- Keeps fingers and dirt away from a positioner's drive pinion.
- Datum: pinion axis, on the top face of the tilt box.
- Pinion: 228 mm over its teeth.
- Table axis 678 mm ahead. Round it stands a fixed guard band of 597 mm outer radius, with an opening 249 mm wide toward the pinion.
- The table turns 115 mm above the box top.
- The box top ends 198 mm behind the pinion axis.
- No gap may admit a 12 mm finger.
- The teeth are greased with the table in place, so the part must come away to the rear.
- The box tilts, so the part is screwed down: two separate tabs, 5 mm thick, are welded to its outside at the foot, 70 deg to either side of the rear, and each takes one M8 screw into the box top.
- No load but knocks; 12 a year.

Only the side toward the ring may stay open, so I wrap a strip round the pinion for 251 deg. Its two ends stand 260 mm apart. They lap the guard band's opening by about 6 mm a side and stop 1 to 2 mm short of the band.

The inner radius of 160 mm leaves 46 mm round the teeth for grease, and stays well inside the box top's rear edge. At 110 mm high, the strip ends 5 mm under the table, too narrow for a finger. It has no roof: the table covers it, and an open top lets it slide straight out to the rear.

Mild steel 3 mm thick stands up to knocks. The strip is laser-cut flat and rolled, which needs no tool of its own.

The part in FreeCAD (millimetres):

```python
"""Pinion hood. Slides off to the rear, so that the teeth can be greased."""

import FreeCAD as App
import Part
from FreeCAD import Vector

GUARD_T = 3
GUARD_H = 110
HOOD_R, HOOD_ARC = 160, 251


def ring(inner_r, outer_r, height, arc=360):
    """A ring, or a sector of one that is centred on +x."""
    outer = Part.makeCylinder(outer_r, height, Vector(0, 0, 0), Vector(0, 0, 1), arc)
    inner = Part.makeCylinder(inner_r, height, Vector(0, 0, 0), Vector(0, 0, 1), arc)
    sector = outer.cut(inner)
    return sector.rotated(Vector(0, 0, 0), Vector(0, 0, 1), -arc / 2)


result = ring(HOOD_R, HOOD_R + GUARD_T, GUARD_H, HOOD_ARC)
Part.show(result)
```
